- Covers the charging socket in the flat side wall of a floor robot. Opened by hand each day; must fold right back out of the plug's way and stay shut while driving.
- Datum: centre of the wall opening, on the wall's outer face.
- Opening: 76 wide, 40 high, in 3 mm plastic.
- Hinge knuckle on the wall: 39.5 long and 4.7 thick, centred 2 to the rear. Its axis is level, 34.5 above the datum and 2.8 out from the wall. A 2 mm steel pin sticks out 28 at each end.
- Sheet steel lies against the inside of the wall, from 18 to 63 below the datum.
- Stand out 8 at most.
- White, like the body. 200 a year.

To lie flat both shut and folded back by 180°, the flap must have the hinge axis at half its thickness. The axis is 2.8 mm out, so the flap is 5 mm thick and starts 0.3 mm off the wall. Its top edge is rounded about the pin, so it turns past the wall without touching.

It is 108 x 68 mm and laps the opening by at least 10 mm all round. A notch 40.2 mm wide takes the knuckle, and 2.5 mm bores on both sides run on the pins.

A snap would wear with daily use. Instead a 6.5 mm pocket near the lower edge holds a 6 x 3 mm magnet, which pulls on the steel behind the wall. With 3 mm of plastic between them the hold is light, and is to be tested on rough floors.

Folded back, the flap stands on its hinge, and by itself would drop on the plug at a tilt of about 1°. So a second 6 x 3 mm magnet is asked of the wall's designer, bonded to the inside of the wall 92 mm above the datum and 2 mm to the rear, where the flap's own magnet comes to lie, and turned so that it attracts the first. Across 2 mm of flap, 0.3 mm of air and 3 mm of wall, two neodymium magnets of this size pull with about 0.5 N. At 57.5 mm from the axis that is 29 N mm, while the 25 g flap, with its centre of mass 34 mm from the axis, pulls with 9 N mm at most.

Long fine bores and a hidden pocket suit nylon powder printing; the PA12 is then smoothed and painted. A shallow pocket in the back leaves 2.3 mm of wall.

The part in CadQuery (millimetres):

```python
"""Hatch. Origin on the wall's outer face, 2 to the rear of the datum and 3 above it; x points to the rear, y up and z out."""

import cadquery as cq

HATCH_W = 108
HATCH_H = 68
HATCH_T = 5
HATCH_KNUCKLE = 40
PRINT_GAP = 0.25

HATCH_PIN = (HATCH_H / 2 - HATCH_T / 2, HATCH_T / 2 + 0.3)  # up, out


def rounded(w, h, r, z0, z1, v=0):
    return (
        cq.Workplane("XY", origin=(0, v, z0))
        .rect(w, h)
        .extrude(z1 - z0)
        .edges("|Z")
        .fillet(r)
    )


side = (
    cq.Workplane("XY", origin=(0, 0, HATCH_PIN[1]))
    .box(2 * HATCH_W, HATCH_H, HATCH_T)
    .edges("|X")
    .fillet(HATCH_T / 2 - 0.1)
)
knuckle = cq.Workplane("XY", origin=(0, HATCH_H / 2 - HATCH_T - 1.5, 0)).box(
    HATCH_KNUCKLE + 0.2, HATCH_H, 9, centered=(True, False, False)
)
pin = cq.Workplane("YZ").center(*HATCH_PIN).circle(2.5 / 2).extrude(HATCH_W, both=True)
magnet = cq.Workplane("XY").center(0, -26).circle((6 + 2 * PRINT_GAP) / 2).extrude(3.3)

result = (
    rounded(HATCH_W, HATCH_H, 11, 0.3, HATCH_T + 0.3)
    .intersect(side)
    .cut(knuckle)
    .cut(pin)
    .cut(rounded(HATCH_W - 16, 38, 6, 0, 3, v=1))
    .cut(magnet)  # its magnet meets the steel when shut, and the wall's magnet when folded back
)
```
